- Lower half of the suction fan's housing in a window cleaning robot. Air comes in from a chamber below and leaves upward.
- Datum: fan axis; heights from the chamber's top face. The opening in that face is 30.9 across and 2 deep, ringed by foam 30.6 x 40.4 x 2. Round the foam stands a rib, 41.6 x 44 across and 1.5 high, on which this part's floor lies.
- The impeller is 60 across, from 4.5 to 14.7 high, and turns at 22,000 rpm. Its inlet neck is 26.4 across outside and reaches down to 0.7.
- The upper half, which carries the motor, meets this part at 15. Its locating ring is 69.8 across and dips 1.2 into this part.
- Four pillars with tops at 13, at (±31.8, ±26.7), take 2.9 mm screws that hold both halves.
- A water tank leaves 38 mm on each side of the axis.
- Suction 2.8 kPa. 50,000 a year.

The neck of the impeller decides this part. Air that leaks back round it costs suction, so the inlet is a tube of 27.4 mm that leaves only about 0.6 mm all round. It goes down through the chamber's opening, which also centres the fan.

I mould the bowl in PC-ABS, for toughness beside a fast rotor. It is 73.6 mm across, 1.2 mm clear of the tank on each side. Its wall and floor are 1.8 mm thick. The floor lies 1.2 mm under the impeller, and the wall stands about 5 mm outside its rim, which leaves the air a ring to turn upward in. The corner between floor and wall is bevelled to help it.

A low bead under the floor squeezes the foam ring by 0.75 mm. Four ears, 2 mm thick, lie between the pillars and the upper half, so the same screws clamp both. The mould parts at the rim and needs no slides.

The part in build123d (millimetres):

```python
"""Fan bowl, about the fan's axis. The chamber's top face is z = 23."""

import math
from build123d import *

DRAFT = 1
FINE_DRAFT = 0.6
BIG_HOLE = 3.3
LID_Z = 21
LID_TOP = 23
UNIT_Z = 24.5
GASKET_T = 2
SQUEEZE = 0.75
PORT_GASKET_W = 5
EAR_T = 2
BOWL_R = 36.8
BOWL_TOP = 38
INLET_D = 27.4
INLET_WALL = 1.5


def tan(angle):
    return math.tan(math.radians(angle))


def polar(r, angle, about=(0, 0)):
    return about[0] + r * math.cos(math.radians(angle)), about[1] + r * math.sin(math.radians(angle))


def corners(x, y):
    return [(i * x, k * y) for k in (1, -1) for i in (1, -1)]


FAN_SCREWS = corners(*polar(41.5, 40))
CUT = Mode.SUBTRACT


def prism(sketch, z0, z1, draft=DRAFT, mode=Mode.ADD):
    """The sketch, drawn from z0 to z1 and narrowing by the draft on its way."""
    way = Vector(0, 0, abs(z1 - z0))
    solids = [Solid.extrude_taper(f, way, draft) if draft else Solid.extrude(f, way) for f in sketch.faces()]
    add([(s.mirror(Plane.XY) if z1 < z0 else s).moved(Pos(0, 0, z0)) for s in solids], mode=mode)


def posts(spots, d, root, tip, draft=FINE_DRAFT, mode=Mode.ADD):
    """Round bosses or holes that are d across at their tip. Root and tip are heights, or functions of the place."""
    solids = []
    for x, y in spots:
        a, b = (z(x, y) if callable(z) else z for z in (root, tip))
        at, h = Plane((x, y, a), x_dir=(1, 0, 0), z_dir=(0, 0, b - a)), abs(b - a)
        solids.append(Solid.make_cone(d / 2 + h * tan(draft), d / 2, h, at) if draft else Solid.make_cylinder(d / 2, h, at))
    add(solids, mode=mode)


def holes(spots, d, z0, z1):
    posts(spots, d, z0, z1, 0, CUT)


def turned(points, at=Location(), arc=360, mode=Mode.ADD):
    """A section of (radius, height) points, revolved about z of that place."""
    section = Face(Wire.make_polygon([(r, 0, z) for r, z in points]))
    solid = Solid.revolve(section, arc, Axis.Z).rotate(Axis.Z, -arc / 2 % 180 - 180 if arc < 360 else 0)
    add([solid.moved(p) for p in (at if isinstance(at, list) else [at])], mode=mode)


def ridge(r0, r1, root, tip, at=Location()):
    lean = abs(tip - root) * tan(DRAFT)
    turned([(r0 - lean, root), (r1 + lean, root), (r1, tip), (r0, tip)], at)


def bars(pairs, w):
    """Round-ended ribs or ears between pairs of places."""
    with BuildSketch() as s:
        for a, b in pairs:
            SlotCenterPoint(((a[0] + b[0]) / 2, (a[1] + b[1]) / 2), b, w)
    return s.sketch


def sealing_bead(spigot_d):
    r = (spigot_d + PORT_GASKET_W) / 2
    ridge(r - 0.7, r + 0.7, UNIT_Z, LID_TOP + GASKET_T - SQUEEZE)


def fan_ears():
    return bars([((x * 0.9, y * 0.9), (x, y)) for x, y in FAN_SCREWS], 7.5)


r, floor = INLET_D / 2, UNIT_Z + 1.8
with BuildPart() as p:
    prism(fan_ears(), BOWL_TOP, BOWL_TOP - EAR_T)
    turned([(0, LID_Z + 0.5), (r + INLET_WALL - 0.1, LID_Z + 0.5), (r + INLET_WALL, UNIT_Z), (BOWL_R - 3, UNIT_Z), (BOWL_R - 0.2, UNIT_Z + 2.8), (BOWL_R, BOWL_TOP), (0, BOWL_TOP)])
    turned([(0, LID_Z), (r, LID_Z), (r + 0.1, floor), (BOWL_R - 3.8, floor), (BOWL_R - 2, floor + 1.8), (BOWL_R - 1.8, BOWL_TOP), (0, BOWL_TOP)], mode=CUT)
    sealing_bead(INLET_D + 2 * INLET_WALL)
    holes(FAN_SCREWS, BIG_HOLE, BOWL_TOP - EAR_T, BOWL_TOP)

result = p.part
```
